A 10 kg pump unit stands on this base, which also has to extend under the pumps' drip plate. Use x from the middle and y rearwards from the front face of the pump wall.

- Pump wall: three M5 screws from below at x = 0 and ±90, y = 5.
- Rear panel: M4 at x = ±70, y = 234.5; its outer face is at y = 246.
- Two motor drivers: M3 at x = ±7 and ±95, y = 189.5.
- Drip plate: M3 at x = ±55, y = -66.5; it reaches y = -80.5.
- Cover: slips over both sides with 209 mm between its walls. M3 screws enter sideways at y = 27.5 and 222.5, 4.5 mm above the underside.
- Four glued feet, 20 mm across and 5 mm high, at x = ±85, y = -82.5 and 207.5.

Resin will drip on it. 300 a year.

Sideways cover screws need an edge thick enough to thread. A 9.53 mm plate leaves 3 mm of metal below an M3 thread and 3.5 mm above it, so the cover needs no brackets.

In 6061 the tray weighs about 1.9 kg; steel of the same size would weigh nearly three times as much. It is cut out and rounded on a mill, drilled in a jig and powder coated.

At 208.5 mm it fits between the cover's walls with about 0.25 mm a side. It ends flush with the rear panel, and reaches 25 mm beyond the drip plate in front. The front corners have a radius of 14 mm, the rear ones 4 mm. The upper edge is rounded by 2 mm, which leaves no sharp edge to wipe resin from.

Rear panel, drivers and drip plate screw into threads cut through the plate, so no nuts are needed below.

CAD program (build123d, mm):

```python
"""Pump tray. The front face of the pump wall lies at y = -207.48 here, and the tray's underside at z = 5, the height of its feet."""

from functools import cache
from build123d import *

X, Y, Z = Vector(1, 0, 0), Vector(0, 1, 0), Vector(0, 0, 1)
THICK = 1.52
COAT = 0.25  # room inside a bent cover, for its powder coat and the scatter of its bends
PITCH = {3: 0.5, 4: 0.7, 5: 0.8, 6: 1, 8: 1.25}
CLEARANCE = {3: 3.4, 4: 4.5, 5: 5.5, 6: 6.6}
DRIVER = (96, 60, 25)
DRIVER_SCREWS = 44
BOX_HALF = 106
BOX_Y = (-209, 40)
TRAY_FRONT, TRAY_Z, TRAY_T, TRAY_ROUND = -313, 5, 9.53, 2
TRAY_TOP, TRAY_HALF = TRAY_Z + TRAY_T, BOX_HALF - THICK - COAT
BOX_SCREWS_Y = (-180, 15)
DRIP_SCREWS = [(x, -274) for x in (-55, 55)]
WALL_T, WALL_FRONT, WALL_SCREWS_X = 10, BOX_Y[0] + THICK, (-90, 0, 90)
BACK_SCREWS = [(x, 27) for x in (-70, 70)]
PUMP_DRIVERS_AT = [(x, 12) for x in (-51, 51)]


def at(point, way=Z, x_dir=None):
    """A place at point whose z axis points along way."""
    return Plane(Vector(point), x_dir=x_dir, z_dir=way).location


def level(points, z):
    return [(a, b, z) for a, b in points]


def across(half):
    return (-half, half)


def outline(corners):
    """A flat face through corners (a, b) or (a, b, radius)."""
    with BuildSketch(mode=Mode.PRIVATE) as sketch:
        Polygon(*[c[:2] for c in corners], align=None)
        for c in corners:
            if len(c) > 2 and c[2]:
                fillet(sketch.vertices().sort_by_distance((*c[:2], 0))[0], c[2])
    return sketch.sketch


def mirrored(half):
    """The whole of an outline that is symmetric about a = 0."""
    return half + [(-c[0], *c[1:]) for c in reversed(half)]


SECTION = {"x": Plane.YZ, "y": Plane.XZ, "z": Plane.XY}  # corners are (y, z), (x, z) and (x, y)


def sweep_along(axis, face, span, mode=Mode.ADD):
    way = {"x": X, "y": Y, "z": Z}[axis]
    extrude(Location(way * min(span)) * (SECTION[axis].location * face), abs(span[1] - span[0]), dir=way, mode=mode)


def prism(axis, corners, span, mode=Mode.ADD):
    sweep_along(axis, outline(corners), span, mode)


def turned(profile, places=(Location(),), mode=Mode.ADD):
    """The profile (radius, z) revolved, at each of the places."""
    with BuildPart(mode=Mode.PRIVATE) as body:
        revolve(Plane.XZ.location * outline(profile), Axis.Z)
    with Locations(*places):
        add(body.part, mode=mode)


def holes(points, way, profile):
    """Holes that enter at the points and run along way; profile is (diameter, depth) from the mouth on."""
    section = [(0, 0), *((d / 2, depth) for d, depth in profile)] + [(0, profile[-1][1])] * bool(profile[-1][0])
    turned(section, [at(p, way) for p in points], Mode.SUBTRACT)


def drilled(points, way, d, depth, point=False):
    holes(points, way, [(d, 0), (d, depth)] + [(0, depth + 0.3 * d)] * point)


def clearance(points, way, size, depth):
    drilled(points, way, CLEARANCE[size], depth)


def tapped(points, way, size, depth):
    """Blind threads, drilled three pitches deeper."""
    core, floor = size - PITCH[size], depth + 3 * PITCH[size]
    holes(points, way, [(size, 0), (size, depth), (core, depth), (core, floor), (0, floor + 0.3 * core)])


def tapped_through(points, way, size, depth):
    drilled(points, way, size, depth)


WALL_SCREWS = [(x, WALL_FRONT + WALL_T / 2) for x in WALL_SCREWS_X]
PUMP_DRIVER_FEET = [(x + dx, y - DRIVER[1] / 2) for x, y in PUMP_DRIVERS_AT for dx in across(DRIVER_SCREWS)]
BOX_SCREW_Z = TRAY_Z + 4.5
BACK_Y = BOX_Y[1] - THICK


@cache
def make_pump_tray():
    with BuildPart() as tray:
        prism("z", mirrored([(TRAY_HALF, TRAY_FRONT, 14), (TRAY_HALF, BACK_Y, 4)]), (TRAY_Z, TRAY_TOP))
        fillet(tray.edges().group_by(Axis.Z)[-1], TRAY_ROUND)
        clearance(level(WALL_SCREWS, TRAY_Z), Z, 5, TRAY_T)
        tapped_through(level(BACK_SCREWS, TRAY_Z), Z, 4, TRAY_T)
        tapped_through(level(PUMP_DRIVER_FEET + DRIP_SCREWS, TRAY_Z), Z, 3, TRAY_T)
        for side in (-1, 1):
            tapped([(side * TRAY_HALF, y, BOX_SCREW_Z) for y in BOX_SCREWS_Y], X * -side, 3, 6)
    return tray.part


result = make_pump_tray()
```
